Two fingers on a carton gripper swing together by 73° to catch the load from below. They need a common axle. Positions are measured from its middle.

Two fixed posts, each 40 mm wide and centred at ±124 mm, have 12 mm bores. An M6 set screw in each bears on the axle and keeps it from turning. The fingers, also 40 mm wide, are centred at ±166 mm and run on PTFE-lined bushes of 12 mm bore. Washers at both ends must keep the fingers on without clamping them.

The worst load on one finger is 570 N: 483 N from the cylinder that swings it and half the weight of a 17 kg carton. Nobody will oil the bushes. We make 300 grippers a year.

One straight bar through all four bores keeps both fingers in line. It is C45, faced and tapped at the ends, ground and hard-chromed. The smooth, hard surface suits dry PTFE bushes.

At 11.96 mm the axle slides through the 12 mm bores. The finger's load acts 22 mm outside the post's face, so the bending stress is 570 × 22 / 168 mm³ = 75 MPa, far below the yield point of C45.

The fingers' outer faces are 372 mm apart, and the axle is 372.4 mm long. The end washers therefore bear on the axle and leave the fingers 0.2 mm free at each side. M6 threads, 16 mm deep, take their screws. Both ends have 0.5 mm chamfers, so that the axle doesn't scrape the bushes as it is pushed in.

The part in CadQuery (millimetres):

```python
"""Pivot shaft. z runs along it from one end; its middle, from which the brief measures, lies at z = 186.2."""

import cadquery as cq

LEAD = 0.5  # lead-in chamfers

PROFILE = 40
PIVOT_D = 11.96
FINGER_Y = 166
PIVOT_HALF = FINGER_Y + PROFILE / 2 + 0.2
TAP_D, TAP_DEPTH = 6, 16  # end screws

shaft = (
    cq.Workplane("XY")
    .circle(PIVOT_D / 2)
    .extrude(2 * PIVOT_HALF)
    .faces("<Z or >Z")
    .edges()
    .chamfer(LEAD)
)
shaft = shaft.faces("<Z").workplane().hole(TAP_D, TAP_DEPTH)
shaft = shaft.faces(">Z").workplane().hole(TAP_D, TAP_DEPTH)

result = shaft
```
